An emergency stop button on the side of a driverless vehicle must be easy to hit but must not stick out, or passing carts would knock it. Design the recess that holds it. The vehicle's wall is 1.5 mm steel with a 50 mm round hole. The button's 30 mm head stands 27 mm above its mounting face. Its 16 mm threaded body takes a panel up to 3.5 mm thick, with a 16.2 mm hole and a 2 mm keyway reaching 9.8 mm from the axis. The body and contacts go 34 mm deeper than the mounting face, and there are 68 mm free behind the wall. Two per vehicle, 600 a year.

The recess is a round cup welded behind the wall's hole. Its floor lies 29 mm below the outside, so the button's head ends 2 mm inside the surface. The bore is 50 mm like the hole, which leaves 10 mm all round the head. Bare fingertips reach in to twist it free; a gloved one, 15 mm thick or more, does not, so the glove has to come off first.

S235 suits the weld to the wall. I turn the cup from a sawn slug: 600 a year don't pay for a drawing tool. Side and floor are both 2 mm. The floor is then well within the 3.5 mm that the button accepts, and the rim gives a 2 mm ring that bears on the back of the wall for welding.

The keyway in the floor takes the torque of the twist release, which would otherwise turn the whole button. With contacts fitted, the unit ends about 62 mm behind the wall, inside the 68.

CAD program (FreeCAD, mm):

```python
"""Stop cup. z = 0 is its rim, on the back of the wall, and +z points out of the vehicle; CUP_DEPTH counts from the wall's outside."""

import FreeCAD as App
import Part
from FreeCAD import Vector

WALL_T = 1.5
CUP_D = 50
CUP_DEPTH = 29
CUP_T = 2
STOP_HOLE = 16.2
STOP_KEYWAY = (2, 9.8)  # width, and depth from the axis: it takes the torque of the twist release

CUP_L = CUP_DEPTH - WALL_T + CUP_T

outer = CUP_D + 2 * CUP_T
cup = Part.makeCylinder(outer / 2, CUP_L, Vector(0, 0, -CUP_L))
cup = cup.cut(Part.makeCylinder(CUP_D / 2, CUP_L - CUP_T, Vector(0, 0, CUP_T - CUP_L)))
cup = cup.cut(Part.makeCylinder(STOP_HOLE / 2, CUP_L, Vector(0, 0, -CUP_L)))
cup = cup.cut(Part.makeBox(STOP_KEYWAY[1], STOP_KEYWAY[0], CUP_L, Vector(0, -STOP_KEYWAY[0] / 2, -CUP_L)))

result = cup.removeSplitter()
Part.show(result)
```
